Two small levers in a pocket watch, one in the winding work and one in the hand-setting work, each need a pivot that can be tightened fully without pinching them. Both levers have a Ø1.3 hole and are 0.30 thick at the eye, inside a Ø1.8 recess. They ride 0.05 above their bed. Below the bed is an M0.7 × 0.15 thread, 1.05 deep in the shallower place. Side load is up to 5 N. With two in each watch, 10,000 are needed a year, and the thinnest slotting saw in the shop is 0.4.

A shoulder clamps on the bed while the lever stays free. It is 0.38 high: 0.05 under the lever, 0.30 of lever and 0.03 over it. Its diameter is 1.2, so the lever has 0.05 of play all round.

The Ø1.7 head turns inside the Ø1.8 recess and overlaps the hole by 0.2 on each side. It is 0.47 high, so that the 0.4 wide slot can go 0.23 deep and leave as much metal below.

The thread is 0.9 long, six pitches, and stops short of the 1.05 depth. If the shoulder weren't clamped, 5 N at 0.2 above the bed would bend the thread's core, about Ø0.52, with 1.0/0.0138 = 72 MPa.

At 10,000 a year the screw is headed in three blows from Ø0.8 boron steel wire, slotted and thread-rolled, which wastes almost no metal. The first blow extrudes the shank to Ø0.6, ready for rolling. The other two upset the shoulder and head, whose 1.50 mm³ take 3.0 of the wire's length, or 3.7 diameters; two blows manage about 4.5. Ø0.6 wire would need 8.8. It is polished at the end.

The part in FreeCAD (millimetres):

```python
"""Shoulder screw."""

import FreeCAD as App
import Part
from FreeCAD import Vector

M07 = 0.7
SHOULDER_D = 1.2
SHOULDER_H = 0.38


def screw(d, length, head_d, head_h, shoulder, slot):
    """The thread hangs below z = 0; the head is slotted along x."""
    thread = Part.makeCylinder(d / 2, length, Vector(0, 0, -length))
    collar = Part.makeCylinder(SHOULDER_D / 2, shoulder)
    head = Part.makeCylinder(head_d / 2, head_h, Vector(0, 0, shoulder))
    rim = [e for e in head.Edges if e.BoundBox.ZMin > shoulder + head_h / 2]
    head = head.makeChamfer(0.05, rim)
    body = thread.multiFuse([collar, head]).removeSplitter()

    groove_h = min(head_h, 0.5)
    groove = Part.makeBox(
        head_d + 1,
        slot,
        groove_h,
        Vector(-(head_d + 1) / 2, -slot / 2, shoulder + head_h - groove_h / 2),
    )
    return body.cut(groove)


SHOULDER_SCREW = (M07, 0.9, 1.7, 0.47, SHOULDER_H)
SAWN_SLOT = 0.4  # the thinnest saw

result = screw(*SHOULDER_SCREW, SAWN_SLOT)
Part.show(result)
```
